- Runs up the closing side of a shower door frame. It holds one magnet strip, stops the door and seals against it.
- Datums: the upright's face and the frame's middle plane.
- Upright groove, centred on the middle plane: mouth 6.4 mm wide and 4.4 mm deep, then 7.4 mm wide to 7 mm deep. The seal goes in by hand, without tools.
- Magnet strip 6 x 3 mm. Its centre must stand 7.35 mm from the upright, square behind the door's own strip.
- The door's soft nose closes against a plane 8.3 mm to the shower side of the middle plane. Its tip passes 3.5 mm from the upright.
- The rails above and below are 1,764 mm apart, in aluminium.
- 5 to 60 °C, wet. 20,000 a year.

The magnet must stay in line over the whole height, so this side is rigid: clear PVC, extruded in one section and cut to length. Two hooked legs 1 mm thick snap into the groove. Each bends 0.45 mm at the mouth over a length of 4.75 mm, from the web to the catch, a strain of 1.5 x 1 x 0.45 / 4.75² = 3.0 per cent, which the legs see only briefly. Their sloping tips lead them in.

A 1 mm web lies on the upright and leaves 2.5 mm for the passing nose. It leads to a hollow of 6.3 x 3.3 mm for the strip, with 0.7 mm walls to keep the magnets close.

By 60 °C the PVC grows about 4 mm more than the frame. The seal is therefore 1,759 mm long, 5 mm less than the space between the rails.

CAD program (OpenSCAD, mm):

```openscad
// Frame seal. x = 0 lies on the closing upright, the hooked legs snap into its groove.

$fn = 96;

HEIGHT = 1850;
RAIL_H = 43;
GROOVE_W = 7.4;
MOUTH_W = 6.4;
MOUTH_D = 4.4;
GLASS_T = 6;
CLOSING_GAP = 13;
SEAL_T = 1;
GRIP_GAP = 0.3;
GRIP_W = GLASS_T + 2 * (GRIP_GAP + SEAL_T);
SOFT_T = 0.7;  // walls of the noses
// the two noses meet as stop, catch and seal
MAGNET_W = 6;
MAGNET_T = 3;
MAGNET_PLAY = 0.3;
HOLLOW_W = MAGNET_W + MAGNET_PLAY;
HOLLOW_T = MAGNET_T + MAGNET_PLAY;
NOSE_W = HOLLOW_W + 2 * SOFT_T;
NOSE_H = HOLLOW_T + 2 * SOFT_T;
NOSE_NECK = 0.8;
NOSE_PROUD = 1;
LEAF_MAGNET = [-SEAL_T - NOSE_NECK - NOSE_W / 2, GRIP_W / 2 + NOSE_PROUD - NOSE_H / 2];
FRAME_MAGNET = [CLOSING_GAP + LEAF_MAGNET[0], GLASS_T / 2 + LEAF_MAGNET[1] + NOSE_H];  // square behind the leaf's
// the frame seal's hooks in their groove
HOOK_PLAY = 0.05;
HOOK_FLOAT = 0.35;
HOOK_L = 1.7;
GROWTH = 5;  // room over the upright lengths of PVC, which grow up to 4 more than the frame at 60 C
FRAME_SEAL_L = HEIGHT - 2 * RAIL_H - GROWTH;

flank = MOUTH_W / 2 - HOOK_PLAY;
crest = GROOVE_W / 2 - HOOK_PLAY;
catch = -MOUTH_D - HOOK_FLOAT;
face = FRAME_MAGNET[1] - NOSE_H / 2;

// The hollow that carries a magnet strip.
module nose() {
    difference() {
        offset(r = SOFT_T) offset(delta = -SOFT_T)
            square([NOSE_W, NOSE_H], center = true);
        square([HOLLOW_W, HOLLOW_T], center = true);
    }
}

module leg() {
    polygon([
        [0, flank], [catch, flank], [catch, crest], [catch - 0.4, crest], [catch - HOOK_L, flank - 0.2],
        [catch - HOOK_L, flank - SEAL_T], [0, flank - SEAL_T],
    ]);
}

module web() {
    translate([0, -GROOVE_W / 2 - SEAL_T])
        square([SEAL_T, GROOVE_W / 2 + SEAL_T + face]);
}

module arm() {
    translate([0, face])
        square([FRAME_MAGNET[0] - HOLLOW_W / 2, SEAL_T]);
}

module seal() {
    linear_extrude(height = FRAME_SEAL_L, center = true)
        union() {
            web();
            leg();
            mirror([0, 1]) leg();
            arm();
            translate(FRAME_MAGNET) nose();
        }
}

seal();
```
